The upper end of a valve's air cylinder needs a closure that can be taken out for service. It also stops the piston at full lift. Heights are from the shoulder in the cylinder on which it rests.

Above the shoulder the bore is 52 mm, up to the cylinder's end at 13 mm; below it, 51 mm. A DIN 472 circlip holds the closure down, its lower face at 6.1 mm. An NBR O-ring, 48 mm inside and 2 mm thick, seals to the bore. A flat rubber ring, 44 mm outside, 30 mm inside and 2 mm thick, sits underneath as the piston's bumper. The piston's end is a flat ring from 25 to 44 mm.

Air at 0.7 MPa pushes the closure up with 0.7 x π/4 x 52² = 1,490 N. At full lift the piston presses on the bumper with about 915 N (air 1,235, less spring and bellows 358, plus gas 38). Expect 100,000 cycles at up to 70 °C. The valve hangs from its flanges, so keep it light. Quantity: 2,000 a year, one per valve.

A disc does this job: the circlip takes the load, so no screws are needed to hold it. I turn it from 6061-T6 bar, which is light, and anodise it.

With the circlip off, the O-ring still grips the bore, and a smooth top, 7 mm below the cylinder's end, would leave nothing to pull on. Blowing the disc out with air could hurt someone. So the middle of the top has a blind M4 hole for a pulling screw, drilled 4.5 mm deep with 3 mm of thread; this leaves 1.5 mm of the 7 mm there under the drill's tip, so no air leaks through.

The disc is 51.92 mm across, an easy slip fit in the 52 mm bore, and 6 mm thick, which leaves the circlip 0.1 mm of play. The O-ring's groove is 2.7 mm wide and leaves a 1.65 mm land on each side. The upper land is the weak point: with the circlip's push at its rim, 1,490/(π x 48.8) = 9.7 N/mm on a 1.56 mm arm gives about 33 MPa.

The groove's root is 48.8 mm. The O-ring stretches slightly onto it and is squeezed from 2 to 1.6 mm, or 20%. A 0.3 mm chamfer breaks the lower edge, which enters the bore first.

A 30 mm boss underneath centres the bumper while it is glued. It is 1 mm high, half the bumper's thickness. A boss of full height would meet the piston's end metal to metal, and the rubber could not cushion the stop.

CAD program (FreeCAD, mm):

```python
"""End cover."""

import FreeCAD as App
import Part
from FreeCAD import Vector

EDGE = 0.3  # usual edge break
SLIP = 0.08  # play of a locating spigot, before anodising
RIM_D = 100
COVER_D = 52
COVER_GROOVE_D = 48.8
COVER_GROOVE_W = 2.7
END_T = 6
BUMPER_ID = 30
BUMPER_T = 2
PULL_D = 4  # M4 thread for a pulling screw
PULL_TAP = 3
PULL_DRILL_D = 3.3
PULL_DEPTH = 4.5  # blind: the drill's tip goes 1 mm deeper


def make_round(d, z0, z1):
    return Part.makeCylinder(d / 2, z1 - z0, Vector(0, 0, z0))


def cut_groove(piece, root_d, z0, z1):
    """An outside groove, down to root_d."""
    ring = make_round(RIM_D, z0, z1).cut(make_round(root_d, z0, z1))
    return piece.cut(ring)


def rims(piece, *places):
    """The round edges at each (diameter, z)."""
    return [e for e in piece.Edges if isinstance(e.Curve, Part.Circle) for d, z in places
            if abs(2 * e.Curve.Radius - d) < 0.01 and (e.Curve.Center - Vector(0, 0, z)).Length < 0.01]


cover = make_round(COVER_D - SLIP, 0, END_T)
cover = cover.fuse(make_round(BUMPER_ID, -BUMPER_T / 2, 0)).removeSplitter()
cover = cut_groove(cover, COVER_GROOVE_D, (END_T - COVER_GROOVE_W) / 2, (END_T + COVER_GROOVE_W) / 2)
for d, depth in ((PULL_D, PULL_TAP), (PULL_DRILL_D, PULL_DEPTH)):
    cover = cover.cut(make_round(d, END_T - depth, END_T))
cover = cover.makeChamfer(EDGE, rims(cover, (COVER_D - SLIP, 0)))

result = cover
Part.show(result)
```
